Under each of a delivery robot's two suspension arms, a cap holds the fixed shaft of a hub motor; 1200 are needed a year. The shaft is 16 mm across with two level flats 14 apart. The arm above is 35 wide, its clamping face lies 0.5 above the shaft's axis, and it has M6 threads 9.5 to either side of the middle along the shaft and 14 to either side across it. The screws are tightened to 9 N m, and the joint must hold 20 N m of motor torque without working loose. The axis runs 82.5 above a dry factory floor with 12 mm sills, so nothing may hang more than 45 below it.

The screws load this cap far more than the wheel does. At 9 N m an M6 pulls with about 7.5 kN, so each pair pulls the cap up with 15 kN, 14 mm from the middle, while the shaft's flat, 7.7 wide, pushes back. That bends the middle with 181 N m.

With a height of 22, 15.5 mm remain under the groove. Over 35 mm of width that gives 130 MPa, about half of what 6061-T6 yields at.

The cap is sawn from bar and milled, 35 x 48 x 22. Its groove is 16.1 wide, and its floor bears on the flat, so torque is taken by shape as well as friction. The top face stops 0.5 below the axis. That leaves a 1 mm gap to the arm, which never closes, so all the screw force goes into the shaft. The holes are plain 6.6.

The model, in FreeCAD:

```python
"""Clamp cap."""

import FreeCAD as App
import Part
from FreeCAD import Vector

SIDES = (1, -1)
CLEAR = {3: 3.4, 4: 4.5, 5: 5.5, 6: 6.6, 8: 9, 12: 12.5}


def four(x, y, about=(0, 0)):
    return [(about[0] + sx * x, about[1] + sy * y) for sy in (-1, 1) for sx in SIDES]


SHAFT_D = 16
SHAFT_FLATS = 14
CARRIER_W = 35
CAP_L, CAP_H, CLAMP_GAP, CLAMP_AT = 48, 22, 0.5, four(9.5, 14)

cap = Part.makeBox(CARRIER_W, CAP_L, CAP_H,
                   Vector(-CARRIER_W / 2, -CAP_L / 2, -CLAMP_GAP - CAP_H))
slot = Part.makeBox(CARRIER_W, SHAFT_D + 0.1, SHAFT_FLATS,
                    Vector(-CARRIER_W / 2, -(SHAFT_D + 0.1) / 2, -SHAFT_FLATS / 2))
holes = [Part.makeCylinder(CLEAR[6] / 2, 2 * CAP_H, Vector(x, y, -2 * CAP_H))
         for x, y in CLAMP_AT]
cap = cap.cut([slot] + holes).removeSplitter()

result = cap
Part.show(result)
```
